Please design the link between shoulder and elbow of a 30 kg robot. It hangs on one side of both joints. Datum: the shoulder axis on the arm's inner face, x toward the elbow, y toward its back.

- Shoulder reducer output: pilot 180, standing 5 into the arm; twelve M12 in three groups of four, nine at radius 73 and three at 53. Peak 2100 N m.
- Elbow reducer output at x 460: pilot 136, also 5 in; six M14 at radius 47. Peak 1000 N m.
- Both output faces are open to grease, which must stay in and be topped up from outside.
- Two hardened stop pins, 20 across, stand out of the inner face at (143, −10) and (339, −29). They take 14.7 and 8 kN sideways.
- A stop block sits on the inner face on two M8 at (347, 78) and (365, 78), with 12 mm dowels at (330, 78) and (382, 76).
- A 42 mm conduit is clamped outside, at (212, 42).
- Outside also go an M12 eye bolt for lifting the robot, at (200, −15), an M5 earth lug at (170, 42), and a dress pack on one M10 and three M8.
- A gauge sets both joints to zero by slots 8 wide and 8 deep in the hubs' rims, open to the inner face: at −65.5° round the shoulder axis and 77° round the elbow's, from x toward y.

Coolant splashes it. 300 a year.

Two wide hubs with a light, stiff span between them make a casting. I choose ductile iron, since the stop pins are pressed in and struck. It is sand cast with the inner face down, since dross and gas rise, and that face carries the pilots, the O-rings and the pins.

The span is hollowed from both sides. Outside, a trough leaves raised edges up to 64 high; inside, four triangular pockets leave diagonal ribs and a 10 mm floor. Solid bosses stay behind the pins and the block.

The screws work by friction. At the shoulder that is 2100 / 0.816 = 2.6 kN each, at the elbow 1000 / (6 × 0.047) = 3.5 kN. Under the heads lie 15 and 17 mm of iron.

O-ring grooves in the floors of both pilots close the reducers' open faces, and an M20 port at each hub lets grease in. The reducers' screws pass through the arm inside these O-rings, so their heads are set in non-setting sealant. The pins sit 26 deep, so 14.7 kN presses on the hole with 28 MPa on average and, as it acts 8 above the face, about 165 at the mouth, which ductile iron takes.

Both hubs are cut in one clamping, which keeps the two axes parallel.

The model, in CadQuery:

```python
"""Upper arm."""

import math
import cadquery as cq

ARM_LENGTH = 460  # J2 to J3
ARM_ANGLE = 155.5
FOREARM_ANGLE = 3.5
DRAFT, STOCK, LEAD_IN = 1.5, 3, 0.6  # foundry draft, machining stock, chamfer of a seat
PITCH = {3: 0.5, 4: 0.7, 5: 0.8, 6: 1, 8: 1.25, 10: 1.5, 12: 1.75, 14: 2, 16: 2}
CLEAR = {3: 3.4, 4: 4.5, 5: 5.5, 6: 6.6, 8: 9, 10: 11, 12: 13.5, 14: 15.5}
FACE_GROOVE = (4, 2.3)
PIN_PRESS = 0.02  # a hole that holds its pin for good is reamed so much under size, P7
ZERO_SLOT = 8  # each axis has a pair of these, or of pin holes, which a gauge lines up in the transport pose


def level(z, way=1, at=(0, 0)):
    return cq.Workplane(cq.Plane(origin=(*at, z), xDir=(1, 0, 0), normal=(0, 0, way)))


def polar(radius, angle):
    return radius * math.cos(math.radians(angle)), radius * math.sin(math.radians(angle))


def turn(body, angle):
    return body.rotate((0, 0, 0), (0, 0, 1), angle)


def oblong(x0, x1, y0, y1, radius):
    return [(x0, y0, radius), (x1, y0, radius), (x1, y1, radius), (x0, y1, radius)]


def outline(corners, sketch):
    """A closed wire within corners (x, y) or (x, y, radius)."""
    points, last = [cq.Vector(c[0], c[1]) for c in corners], None
    for k, corner in enumerate(corners):
        tip, radius = points[k], corner[2] if len(corner) > 2 else 0
        back = (points[k - 1] - tip).normalized()
        ahead = (points[(k + 1) % len(points)] - tip).normalized()
        half = math.acos(back.dot(ahead)) / 2
        start = tip + back * (radius / math.tan(half))
        stop = tip + ahead * (radius / math.tan(half))
        if last is None:
            sketch = sketch.moveTo(start.x, start.y)
        elif (start - last).Length > 1e-6:
            sketch = sketch.lineTo(start.x, start.y)
        if radius:
            middle = tip + (back + ahead).normalized() * (radius / math.sin(half) - radius)
            sketch = sketch.threePointArc(middle, stop)
        last = stop
    return sketch.close()


def kidney(sketch, radius, middle, sweep, width):
    """A milled slot along an arc about its floor's origin."""
    begin, finish = middle - sweep / 2, middle + sweep / 2
    inner, outer = radius - width / 2, radius + width / 2
    cap, lean = math.hypot(radius, width / 2), math.degrees(math.atan2(width / 2, radius))
    return (
        sketch.moveTo(*polar(outer, begin))
        .threePointArc(polar(outer, middle), polar(outer, finish))
        .threePointArc(polar(cap, finish + lean), polar(inner, finish))
        .threePointArc(polar(inner, middle), polar(inner, begin))
        .threePointArc(polar(cap, begin - lean), polar(outer, begin))
        .close()
    )


def holes(face, at, d, depth, counterbore=()):
    """Like holes, down from a face; a counterbore rises from that face."""
    cutter = face.pushPoints(at).circle(d / 2).extrude(-depth)
    if counterbore:
        cutter = cutter.union(face.pushPoints(at).circle(counterbore[0] / 2).extrude(counterbore[1]))
    return cutter


def tapped(face, at, size, depth, pitch=0, counterbore=()):
    pitch = pitch or PITCH[size]
    pilot = depth + math.ceil(2.5 * pitch)  # the tapping drill's depth
    return holes(face, at, size, depth, counterbore).union(holes(face, at, round(size - pitch, 1), pilot))


def zero_slot(at, angle, radius):
    slot = outline(oblong(radius, radius + 14, -ZERO_SLOT / 2, ZERO_SLOT / 2, 2.25), level(0)).extrude(ZERO_SLOT)
    return turn(slot, -angle).translate((*at, 0))


# Cycloidal reducers: carrier diameter, carrier bolts, O-ring
CYCLOID_110 = dict(carrier=180, bolt=12, o_ring=164,
                   bolts=[polar(r, a + b) for a in (60, 180, 300) for r, b in ((73, -16), (73, 0), (73, 16), (53, 0))])
CYCLOID_40 = dict(carrier=136, bolt=14, o_ring=116,
                  bolts=[polar(47, a + b) for a in (90, 270) for b in (-34, 0, 34)])
CARRIER_RECESS = 5  # a carrier's pilot in what it drives
STOP_PIN = (20, 40)
STOP_DEPTH = 26

HUB_R, TIP_R, ARM_FLOOR, ARM_THICK, ARM_SHELL = 108, 77, 35, 64, 10
ARM_BACK_EDGE = [(110, 112), (268, 104), (380, 89)]
ARM_FRONT_EDGE = [(390, -61), (320, -50), (240, -46), (165, -51), (100, -67)]
ARM_SIDE_VIEW = [(-130, -10), (-130, 40), (72, ARM_THICK - 4, 8), (81, ARM_THICK, 8), (345, ARM_THICK, 200), (440, 41, 200), (560, 31), (560, -10)]
TROUGH_FLOOR = [(384, -50, 6), (378, -12, 30), (340, 20, 50), (180, 20, 80), (70, -46, 6), (70, 84, 6), (215, 62, 200), (350, 62, 200), (440, 74, 6), (560, 74, 6), (560, -100, 6), (440, -100, 6)]
TROUGH_BRIM = [(366, -62, 6), (348, -30, 30), (312, 0, 50), (192, 0, 80), (60, -78, 6), (60, 102, 6), (215, 80, 200), (350, 78, 200), (440, 92, 6), (570, 92, 6), (570, -116, 6), (420, -116, 6)]
DISH_R, DISH_FLOOR, RIB_TURN = 97, 27, 12
SADDLE_X, SADDLE_Y, SADDLE_SPAN = 212, 42, 62
ARM_POCKETS = [[(122, -40, 10), (212, -32, 10), (122, 92, 10)], [(138, 98, 10), (230, -28, 10), (230, 94, 10)],
               [(242, -26, 10), (326, 86, 10), (242, 93, 10)], [(256, -32, 10), (350, -42, 10), (350, 84, 10)]]
J2_BOLT_SEAT, J3_BOLT_SEAT = 20, 22
J2_STOP_AT, J3_STOP_AT, J3_BLOCK_BOLTS, J3_BLOCK_DOWELS, BLOCK_DOWEL = (143, -10), (339, -29), [(347, 78), (365, 78)], [(330, 78), (382, 76)], (12, 28)
ARM_PLUG_AT = [polar(50, -120), (ARM_LENGTH + 30, 0)]
CLUSTER = [(36, 0, 13), (76, -44, 13), (88, 0, 60), (76, 44, 13)]
J3_ZERO = 229  # where the elbow's zero slot lies


def arm_plan(z, inset):
    """The upper arm's outline at height z."""
    hub = [polar(HUB_R - inset, a) for a in (-62, 180, 94)]
    tip = [(ARM_LENGTH + x, y) for x, y in (polar(TIP_R - inset, a) for a in (82, 0, -108))]
    back = [*[(x, y - inset) for x, y in ARM_BACK_EDGE], tip[0]]
    front = [*[(x, y + inset) for x, y in ARM_FRONT_EDGE], hub[0]]
    return (
        level(z)
        .moveTo(*hub[0])
        .threePointArc(hub[1], hub[2])
        .spline(back, tangents=[polar(1, 4), polar(1, -8)], includeCurrent=True)
        .threePointArc(tip[1], tip[2])
        .spline(front, tangents=[polar(1, 162), polar(1, 208)], includeCurrent=True)
        .close()
    )


def arm_body():
    slope = math.tan(math.radians(DRAFT))

    rib = (
        cq.Workplane("XZ", origin=(0, 6, 0))
        .polyline([(-30, 20), (-30, DISH_FLOOR + 4), (DISH_R + 4, ARM_THICK - 14), (DISH_R + 4, 20)])
        .close()
        .extrude(12)
    )
    rib_section = (
        cq.Workplane("YZ", origin=(-150, 0, 0))
        .polyline([(-7, 19), (7, 19), (4, ARM_THICK), (-4, ARM_THICK)])
        .close()
        .extrude(300)
    )
    rib = rib.intersect(rib_section)
    rib = rib.edges().filter(lambda e: e.Length() > 100 and e.Center().z > 40).fillet(3)

    floor, brim = outline(TROUGH_FLOOR, level(ARM_FLOOR)), outline(TROUGH_BRIM, level(ARM_THICK + 1))
    saddle = (
        cq.Workplane("XZ", origin=(0, 150, 0))
        .polyline([(SADDLE_X - 22, 30), (SADDLE_X + 22, 30), (SADDLE_X + 13, 70), (SADDLE_X - 13, 70)])
        .close()
        .extrude(300)
    )
    trough = cq.Workplane(obj=cq.Solid.makeLoft([floor.val(), brim.val()], True)).cut(saddle)

    dish = outline(
        [(0, DISH_FLOOR), (DISH_R - 7, DISH_FLOOR, 10), (DISH_R + 2, ARM_THICK + 2), (0, ARM_THICK + 2)],
        cq.Workplane("XZ"),
    ).revolve(360, (0, 0), (0, 1))
    tip_pocket = outline([(470, -4, 2), (390, 17, 4), (392, -15, 4)], level(ARM_FLOOR + 1)).extrude(-14, taper=6)

    plans = [arm_plan(-STOCK, 0).val(), arm_plan(ARM_THICK + 2, (ARM_THICK + 2 + STOCK) * slope).val()]
    side_view = outline(ARM_SIDE_VIEW, cq.Workplane("XZ", origin=(0, 150, 0))).extrude(300)
    body = cq.Workplane(obj=cq.Solid.makeLoft(plans, True)).intersect(side_view)
    body = body.edges().filter(lambda e: e.BoundingBox().zmin > 25 and e.geomType() != "LINE").fillet(4)
    return body.cut(trough).cut(dish).union(turn(rib, RIB_TURN)).cut(tip_pocket)


arm = arm_body()

# Cored pockets
bosses = level(-25).pushPoints([J2_STOP_AT, J3_STOP_AT, (340, 80)]).circle(24).extrude(80)  # bosses of the stops
for corners in ARM_POCKETS:
    pocket = outline(corners, level(-25)).extrude(25 + ARM_FLOOR - ARM_SHELL).faces(">Z").edges().fillet(5)
    arm = arm.cut(pocket.cut(bosses))

# Inner face
arm = arm.cut(outline(oblong(-150, 585, -150, 150, 45), level(0, -1)).extrude(STOCK))

# J2 and J3 pilots, each with a groove that closes the open output face of a cycloidal reducer
for x, size in ((0, CYCLOID_110), (ARM_LENGTH, CYCLOID_40)):
    r = size["carrier"] / 2
    pilot = (
        cq.Workplane("XZ", origin=(x, 0, 0))
        .polyline([(0, 0), (r + LEAD_IN, 0), (r, LEAD_IN), (r, CARRIER_RECESS), (0, CARRIER_RECESS)])
        .close()
        .revolve(360, (0, 0), (0, 1))
    )
    spigot = (size["o_ring"] - 1) / 2
    groove = level(CARRIER_RECESS, 1, (x, 0)).circle(spigot + FACE_GROOVE[0]).circle(spigot).extrude(FACE_GROOVE[1])
    arm = arm.cut(pilot).cut(groove)

# Stop pins, J3 stop block with its dowels, zero slots
arm = (
    arm.cut(holes(level(0, -1), [(x, -y) for x, y in (J2_STOP_AT, J3_STOP_AT)], STOP_PIN[0] - PIN_PRESS, STOP_DEPTH))
    .cut(tapped(level(0, -1), [(x, -y) for x, y in J3_BLOCK_BOLTS], 8, 17))
    .cut(holes(level(0, -1), [(x, -y) for x, y in J3_BLOCK_DOWELS], BLOCK_DOWEL[0] - PIN_PRESS, BLOCK_DOWEL[1] / 2))
    .cut(zero_slot((0, 0), ARM_ANGLE - 90, HUB_R - 6))
    .cut(zero_slot((ARM_LENGTH, 0), ARM_ANGLE - FOREARM_ANGLE - J3_ZERO, TIP_R - 5))
)

# Bolt kidneys and clusters
for a in (90, 270):
    arm = arm.cut(kidney(level(ARM_FLOOR - 6, 1, (ARM_LENGTH, 0)), 47, a, 68, 29).extrude(24))
for a in (60, 180, 300):
    arm = arm.cut(turn(outline(CLUSTER, level(J2_BOLT_SEAT)).extrude(50), a))

# J2 carrier, J3 carrier, grease plugs
arm = (
    arm.cut(holes(level(J2_BOLT_SEAT), CYCLOID_110["bolts"], CLEAR[CYCLOID_110["bolt"]], J2_BOLT_SEAT - CARRIER_RECESS))
    .cut(holes(level(J3_BOLT_SEAT, 1, (ARM_LENGTH, 0)), CYCLOID_40["bolts"], CLEAR[CYCLOID_40["bolt"]], J3_BOLT_SEAT - CARRIER_RECESS, (25, 36)))
    .cut(tapped(level(DISH_FLOOR - 3), ARM_PLUG_AT, 20, DISH_FLOOR - 3 - CARRIER_RECESS, 1.5, (31, 24)))
)

# Blanking screws and earth
for z, at in ((56, [(91, -60), (90, 99)]), (39, [(371, -43)])):
    arm = arm.cut(tapped(level(z), at, 6, 12, counterbore=(11, ARM_THICK - z)))
arm = arm.cut(tapped(level(ARM_FLOOR), [(170, 42)], 5, 10))

# Saddle pad and clamp, spot faces, eye bolt
arm = (
    arm.cut(outline(oblong(-12, 12, -42, 42, 9), level(ARM_THICK - 2, 1, (SADDLE_X, SADDLE_Y))).extrude(3))
    .cut(tapped(level(ARM_THICK - 2, 1, (SADDLE_X, SADDLE_Y)), [(0, -SADDLE_SPAN / 2), (0, SADDLE_SPAN / 2)], 6, 12))
    .cut(level(DISH_FLOOR - 3).pushPoints([(2, -77)]).circle(17 / 2).extrude(6))
    .cut(level(DISH_FLOOR - 3).pushPoints([(12, 39)]).circle(17 / 2).extrude(6))
    .cut(level(DISH_FLOOR - 3).pushPoints([(4, 64)]).circle(17 / 2).extrude(6))
    .cut(tapped(level(ARM_THICK - 2), [(200, -15)], 12, 24, counterbore=(32, 2)))
)

# Dress pack
arm = (
    arm.cut(tapped(level(ARM_THICK - 2), [(194, 91)], 10, 14, counterbore=(18, 2)))
    .cut(tapped(level(ARM_THICK), [(242, -33), (241, 94), (340, 86)], 8, 12))
)

result = arm
```
